Background: a welding robot's boom turns on a steel column. This part closes the column's top and carries the boom's reducer. Datum: the swivel axis in the reducer's seating plane; x across, y to the rear.

Requirements:
- Column: walls 10 thick, outside x ±200, y −240 to 460
- Reducer, from above: pilot 280, flange 347, twelve M12 clearance holes on a 316 circle
- Gear case, from below: centred by the reducer, 340 flange, six M8 clearance holes on the same circle
- Two stop pins with 28 shanks at x ±165, y 362.5
- An M18 × 1 proximity switch at x −160, y 286, fitted from below
- The boom sweeps 15 above the datum plane
- Tilting moment 4,280 N m; peak torque 3,600 N m
- The reducer's seat must be true after the column is finished
- 100 a year

A flat S235 plate, 400 × 700 × 25, is laser-cut to the column's outline and welded on. Welding pulls it out of true, so the reducer's seat comes afterwards: a 350 face is milled 1 deep, with a 280 H7 bore that is 23 long once the underside is milled too.

Twelve M12 threads go right through. The tilting moment adds 4 × 4,280 / (12 × 0.316) = 4.5 kN to the worst screw, which 23 of thread in mild steel holds easily. The case's six M8 threads come from below on the same circle, midway between M12 holes, and stay blind.

On an underside left as welded, the gear case, which carries the motor and a bearing of the reducer's input, could sit askew to the reducer. So a 350 ring round the bore is milled there, 1 deep, through the bore in the same setting as the seat. The M8 threads go 16 deep from this ring, which leaves 1.2 between the drill's point and the seat; 17 would leave 0.2. The case hangs 1 higher for the milling: its pinion still meshes over 19 of its 20 width, and 1 stays free under the reducer's spigot.

The stop pins' 28 bores pass through the full 25 for the longest grip. The switch has its own M18 × 1 thread through the plate. The top lies 1 above the seat, well under the boom. Cut edges are broken 0.3.

CAD program (build123d, mm):

```python
"""Pedestal crown. The origin is on the swivel axis at floor level, 835 below the reducer's seating plane."""

import math
from collections import namedtuple
from functools import cache
from types import SimpleNamespace as Sizes
from build123d import *

FRONT = (1, 0, 0)
LEFT = (0, 1, 0)
UP = (0, 0, 1)
DOWN = (0, 0, -1)
CENTRE = [(0, 0)]
PITCH = {3: 0.5, 4: 0.7, 5: 0.8, 6: 1, 8: 1.25, 10: 1.5, 12: 1.75, 16: 2, 20: 2.5}  # ISO 261, coarse
LEAD_IN = 0.5
EDGE_BREAK = 0.3  # on the cut edges of large plates and sections that a hand meets
Holes = namedtuple("Holes", "plane points d depth kind pitch", defaults=[0])  # kind: plain, blind, ream, tap, tap through
Seat = namedtuple("Seat", "plane d depth fit", defaults=[False])  # a milled round recess; a fit is H7 and has a lead-in
Pocket = namedtuple("Pocket", "plane length width depth corner", defaults=[10.5])


def side(out, x=0, y=0, z=0, along=None):
    """The plane of a face that looks toward out."""
    return Plane((x, y, z), along or (LEFT if abs(out[0]) == 1 else FRONT), out)


def polar(r, angle):
    return r * math.cos(math.radians(angle)), r * math.sin(math.radians(angle))


def ring(circle, count, start=None):
    return [polar(circle / 2, (180 / count if start is None else start) + 360 * k / count) for k in range(count)]


def tapped(plane, points, size, depth, through=False, pitch=0):
    return Holes(plane, points, size, depth, "tap through" if through else "tap", pitch or PITCH[size])


SWIVEL_RV = Sizes(name="Swivel reducer", label="hollow cycloidal reducer size 200, 34.86 to 1, 1960 N m, main bearings 8820 N m", kg=55, ratio=34.86, od=347, flange=30, pilot=280, spigot=35, nose=290, out=250, height=65, circle=316, count=12, screw=12, out_circle=190, out_count=9, out_screw=16, shaft=100, bore=88, mouth=118, gear=45, end=82)  # mouth: the output's bore, through which a tube backs the input while its wheel is pressed on
SWITCH = Sizes(d=18, length=95, gap=4, nut=(24, 4))  # inductive, M18 x 1 to IEC 60947-5-2
COLUMN_W = 400
COLUMN_FRONT = -240
COLUMN_REAR = 460
CROWN_Z = 835
CROWN_T = 25
SKIM = 1  # milled off a seat after welding
COLUMN_Z1 = CROWN_Z + SKIM - CROWN_T
CROWN = side(UP, z=CROWN_Z)
CROWN_FACE, CROWN_SEAT = Seat(CROWN.offset(SKIM), SWIVEL_RV.od + 3, SKIM), Seat(CROWN, SWIVEL_RV.pilot, CROWN_T - SKIM, True)
CROWN_THREADS = tapped(CROWN, ring(SWIVEL_RV.circle, SWIVEL_RV.count), SWIVEL_RV.screw, CROWN_T - SKIM, True)
STOP_SHANK = 28
SWIVEL_STOP_SEATS = [Seat(side(UP, x, 362.5, CROWN_Z + SKIM), STOP_SHANK, CROWN_T, True) for x in (-165, 165)]  # the boom's skirt meets these pins' sleeves 3 degrees past its range
SWIVEL_SWITCH = tapped(side(DOWN, -160, 286, COLUMN_Z1), CENTRE, SWITCH.d, CROWN_T, True, 1)  # the edge of the boom's skirt comes over it with the boom pointing to -x: the swivel's home
CASE_RING = Seat(side(DOWN, z=COLUMN_Z1), SWIVEL_RV.od + 3, SKIM)  # for the gear case; milled through the bore, in the same setting as the reducer's seat
CASE_THREADS = tapped(side(DOWN, z=COLUMN_Z1 + SKIM), ring(SWIVEL_RV.circle, 6, 0), 8, 16)
CUT = Mode.SUBTRACT


def outline(points):
    """A sketch through corners (x, y) or (x, y, radius)."""
    area = sum(a[0] * b[1] - b[0] * a[1] for a, b in zip(points, [*points[1:], points[0]]))
    with BuildSketch() as sketch:
        Polygon(*[p[:2] for p in (points if area > 0 else points[::-1])], align=None)
        for x, y, radius in [p for p in points if len(p) == 3]:
            fillet(sketch.vertices().sort_by_distance((x, y, 0))[0], radius)
    return sketch.sketch


def oblong(length, width, radius=0, x=0, y=0):
    return outline([(x + u * length / 2, y + v * width / 2, radius)[:3 if radius else 2] for u, v in ((-1, -1), (1, -1), (1, 1), (-1, 1))])


def pad(plane, sketch, height, mode=Mode.ADD, draft=0, top=0, foot=0):
    """Extrudes a sketch from a plane, with draft and with its far and near edges rounded."""
    with BuildPart() as feature:
        extrude(sketch, abs(height), dir=UP if height > 0 else DOWN, taper=draft)
        for radius, level in ((top, height), (foot, 0)):
            if radius:
                fillet(feature.edges().filter_by_position(Axis.Z, level - 0.01, level + 0.01), radius)
    add(plane * feature.part, mode=mode)


def turn(profile, plane=Plane.XY, mode=Mode.ADD):
    """Revolves corners (diameter, z) or (diameter, z, radius) about the plane's normal."""
    with BuildPart() as feature:
        revolve(Plane.XZ * outline([(p[0] / 2, *p[1:]) for p in profile]), Axis.Z)
    add(plane * feature.part, mode=mode)


def drilling(holes):
    """The drill's diameter and the depth of its full diameter."""
    if holes.kind == "tap":
        return round(holes.d - holes.pitch + 0.01, 1), holes.depth + 3 * holes.pitch
    if holes.kind == "blind":
        return holes.d, holes.depth + 1
    if holes.kind == "tap through":
        return round(holes.d - holes.pitch + 0.01, 1), holes.depth
    if holes.kind == "ream":
        return holes.d - (0.2 if holes.d <= 13 else 0.5), holes.depth + (1 if holes.d <= 8 else 0.02)
    return holes.d, holes.depth


def cutters(f):
    """The solids that a seat, a pocket or a set of holes takes out."""
    with BuildPart() as tool:
        if isinstance(f, Pocket):
            pad(Plane.XY, oblong(f.length, f.width, f.corner), -f.depth)
        elif isinstance(f, Seat):
            turn([(0, 0), (0, -f.depth), (f.d, -f.depth), *([(f.d, -LEAD_IN), (f.d + 2 * LEAD_IN, 0)] if f.fit else [(f.d, 0)])])
        else:
            core, deep = drilling(f)
            point = [(0, -deep - 0.3 * core), (core, -deep), (core, -f.depth)] if deep > f.depth else [(0, -f.depth)]
            turn(list(dict.fromkeys([(0, 0), *point, (f.d, -f.depth), (f.d, 0)])))
    return [f.plane * Pos(*p) * tool.part for p in (f.points if isinstance(f, Holes) else CENTRE)]


def machine(*features):
    add([tool for f in features for tool in cutters(f)], mode=CUT)


def break_edges(part, thickness, seams=()):
    """Chamfers the cut edges on both sides of a sheet; those in the planes of seams stay square for welding."""
    def is_open(edge):
        normals = [face.normal_at(edge @ 0.5) for face in part.faces() if edge in face.edges()]
        welded = any(abs(seam.to_local_coords(edge @ 0.5).Z) < 0.01 for seam in seams)
        return abs(normals[0].dot(normals[-1])) < 0.5 and abs(edge.length - thickness) > 0.001 and not welded

    chamfer(part.edges().filter_by(is_open), EDGE_BREAK)


def dressed_plate(plane, sketch, thickness, *features, length=None):
    """A plate with its cut edges broken; with a length, the sketch is the section of a bent sheet."""
    with BuildPart() as piece:
        pad(plane, sketch, length or thickness)
        break_edges(piece.part, thickness)
        machine(*features)
    return piece.part


@cache
def make_pedestal_crown():
    return dressed_plate(side(UP, z=COLUMN_Z1), oblong(COLUMN_W, COLUMN_REAR - COLUMN_FRONT, 2, 0, (COLUMN_FRONT + COLUMN_REAR) / 2), CROWN_T,
                         CROWN_FACE, CROWN_SEAT, CASE_RING, CROWN_THREADS, CASE_THREADS, *SWIVEL_STOP_SEATS, SWIVEL_SWITCH)


result = make_pedestal_crown()
```
